- Two-armed handle on the cover of a busway switch, worked from the floor with a 9 mm hookstick: one arm is pulled down for ON, the other for OFF.
- It turns 36° to each side of level. Turning takes about 18 N·m (estimate, to be tested); the pull may not exceed 250 N. It must also survive 250 N with the switch stuck.
- Datum: hub axis and the cover's outer face. The cover has a 40 mm hole there. Two M8 bolts, 22 mm apart on a line square to the arms, drive the mechanism behind.
- Padlock, 8 mm shackle: it passes through a 9 mm hole in a fixed curved bracket, straight below the hub and 20 mm out from the cover. The bracket's inner radius is 36 mm; it is 30 mm wide and stands 28 mm off the cover.
- The arms may reach 160 mm from the hub.
- 400 a year; tooling for the whole product is under $30,000.

With eyes 108 mm from the hub, 18 N·m needs about 167 N when the handle is level. At the start of a stroke the arm stands 36° up and the hook bears on the eye's upper face, 13.6 mm above the arm's middle line. A straight pull then has a lever of 108 × cos 36° − 13.6 × sin 36° = 79 mm and takes about 227 N, only 9% under the 250 N limit. If the test shows more than about 19.8 N·m, the eyes must move outwards.

The eyes are drilled 15 mm. At either end of the swing the eye leans 36° to an upright hook, which needs 9 / cos 36° + 3.9 × tan 36° = 14 mm. An 11 mm hole would be 3 mm too small for it.

Hub, arms, eyes and padlock flange make one sand casting in A356. At 400 a year a pattern is affordable and a die is not. The mould parts at the arms' underside, 9.5 mm off the cover. Arms, eyes and hub taper away from that plane, and the holes are drilled.

The arms are 5 mm thick and widen towards the hub, where the bending is greatest. If the hook bears outside the hole, 39.3 mm from the cover, the section above the eye's fillet sees 250 × 21.8 / 94 = 58 MPa. The same pull twists the arm, whose middle is 12 mm from the cover. Beside the eye, where the arm is 24.8 mm wide, the shear is 250 × 27.3 / (0.29 × 24.8 × 5²) = 38 MPa, as severe as 66 MPa in tension.

The eye is weakest across the hole, 26 mm from the cover: 250 × 13.3 / 41.7 = 80 MPa. As cast, A356 yields at about 83 MPa, so the castings must be heat-treated to T6, which yields at 165 MPa or more.

The hub is dished for the bolt heads. Its flange runs about 3.5 mm inside the bracket, with a 9 mm padlock hole for each end of the swing. Between the holes it is solid, so a shackle can't enter in mid-stroke.

At each end of the swing the arm's edge stops only 0.6 mm from the side of a 30 mm bracket, less than a sand casting can be relied on to hold. The bracket's designer is asked to make it 26 mm wide, which leaves 2.3 mm. The handle needs no change for this.

The model, in OpenSCAD:

```openscad
// Handle.

$fn = 180;
eps = 0.01;

HUB_R = 30;
HUB_BOLTS = 22;
TILT = 36;  // to each side of level
ARM_UNDER = 9.5;
ARM_T = 5;
ARM_LEN = 124;
ARM_TIP = 134;
ARM_ROOT = 19.5;
ARM_END = 10;
BLEND = 3;
EYE_AT = 108;
EYE_LEN = 30;
EYE_TOP = 42;
EYE_HOLE = 15;  // a 9 mm hook stays upright while the eye leans
EYE_RISE = 29;
RIM_R = 32.5;
RIM_TOP = 28;
RIM_ARC = 104;
LOCK_HOLE = 9;
LOCK_RISE = 20;

HUB_HOLES = [[0, -HUB_BOLTS / 2], [0, HUB_BOLTS / 2]];

ARM_DRAFT = 2;
EYE_DRAFT = 1.2;
EYE_ROUND = 10;
top = ARM_UNDER + ARM_T;

function dir(a) = [cos(a), sin(a)];
function arc(c, r, from, to, n = 32) =
    [for (i = [0:n]) c + r * dir(from + (to - from) * i / n)];

// Directions that the arm's long edge and its nose face
side = 90 - atan((ARM_ROOT - ARM_END) / ARM_LEN);
nose = atan((ARM_TIP - ARM_LEN) / ARM_END);

module drafted(r) {
    cylinder(h = ARM_T, r1 = r, r2 = r - ARM_T * tan(ARM_DRAFT));
}

// Both arms, with rounded corners
module arms() {
    corner = [ARM_LEN, ARM_END] - BLEND / cos((side - nose) / 2) * dir((side + nose) / 2);
    hull()
        for (x = [-1, 1], y = [-1, 1]) {
            translate([x * (ARM_TIP - BLEND / cos(nose)), 0, 0]) drafted(BLEND);
            translate([x * corner[0], y * corner[1], 0]) drafted(BLEND);
            translate([0, y * (ARM_ROOT - BLEND / sin(side)), 0]) drafted(BLEND);
        }
}

// Inner corner between an arm's edge and the hub
module root_blend() {
    around = side - acos((ARM_ROOT * sin(side) + BLEND) / (HUB_R + BLEND));
    c = (HUB_R + BLEND) * dir(around);
    slope = tan(ARM_DRAFT);
    difference() {
        linear_extrude(ARM_T)
            polygon([c, c - (BLEND + 2) * dir(around), c - (BLEND + 2) * dir(side)]);
        translate([c[0], c[1], -eps])
            cylinder(h = ARM_T + 2 * eps, r1 = BLEND - eps * slope, r2 = BLEND + (ARM_T + eps) * slope);
    }
}

// Conical foot, blended into the arms' underside
module foot() {
    r = HUB_R - BLEND;
    lean = atan((r - 25) / ARM_UNDER);
    c = [r + BLEND * tan((90 - lean) / 2), ARM_UNDER - BLEND];
    rotate_extrude()
        polygon(concat(
            [[0, 0], [25, 0]],
            arc(c, BLEND, 180 - lean, 90),
            [[c[0], ARM_UNDER + 1], [0, ARM_UNDER + 1]]));
}

// padlock flange
module flange() {
    rotate([0, 0, -90 - RIM_ARC / 2])
        rotate_extrude(angle = RIM_ARC)
            polygon([[RIM_R - 6, ARM_UNDER], [RIM_R, ARM_UNDER], [RIM_R - 0.5, RIM_TOP], [RIM_R - 6, RIM_TOP]]);
}

// Room inside the hub and its flange
module dish() {
    rotate_extrude()
        polygon([
            [0, ARM_UNDER], [23.5, ARM_UNDER], [RIM_R - 4.8, top],
            [RIM_R - 4, RIM_TOP], [RIM_R - 4, RIM_TOP + 1], [0, RIM_TOP + 1]]);
}

module eye() {
    slope = tan(EYE_DRAFT);
    inset = (EYE_TOP - ARM_UNDER) * slope;
    tangent = tan(45 - EYE_DRAFT / 2);
    round_x = EYE_LEN / 2 - inset - EYE_ROUND * tangent;
    round_z = EYE_TOP - EYE_ROUND;
    blend_y = ARM_END - 0.5 + ARM_T * slope - BLEND * tangent;
    intersection() {
        // Seen from the front: rounded top
        rotate([90, 0, 0])
            linear_extrude(4 * ARM_END, center = true)
                polygon(concat(
                    [[-EYE_LEN / 2, ARM_UNDER], [EYE_LEN / 2, ARM_UNDER]],
                    arc([round_x, round_z], EYE_ROUND, EYE_DRAFT, 90),
                    arc([-round_x, round_z], EYE_ROUND, 90, 180 - EYE_DRAFT)));
        // Seen from the end: drafted wall, blended into the arm's top
        rotate([90, 0, 90])
            linear_extrude(EYE_LEN + 2, center = true)
                polygon(concat(
                    [[ARM_END + 4.2, ARM_UNDER],
                     [ARM_END + 4.2 - inset, EYE_TOP],
                     [ARM_END - 0.5 + inset, EYE_TOP]],
                    arc([blend_y, top + BLEND], BLEND, -EYE_DRAFT, -90),
                    [[blend_y, ARM_UNDER]]));
    }
}

// The cover's face is z = 0; the mould parts at the arms' underside.
module handle_casting() {
    difference() {
        union() {
            translate([0, 0, ARM_UNDER]) {
                arms();
                drafted(HUB_R);
                for (i = [0, 1], j = [0, 1])
                    mirror([i, 0, 0]) mirror([0, j, 0]) root_blend();
            }
            foot();
            flange();
        }
        dish();
    }
    for (x = [-EYE_AT, EYE_AT])
        translate([x, 0, 0]) eye();
}

difference() {
    handle_casting();

    for (p = HUB_HOLES)
        translate([p[0], p[1], -1])
            cylinder(h = top + 2, d = 8.5);

    for (x = [-EYE_AT, EYE_AT])
        translate([x, 0, EYE_RISE])
            rotate([90, 0, 0])
                cylinder(h = 4 * ARM_END, d = EYE_HOLE, center = true);

    // Padlock holes in the hub's flange
    for (a = [-TILT, TILT])
        rotate([0, 0, a])
            translate([0, -RIM_R - eps, LOCK_RISE])
                rotate([-90, 0, 0])
                    cylinder(h = 8 + eps, d = LOCK_HOLE);
}
```
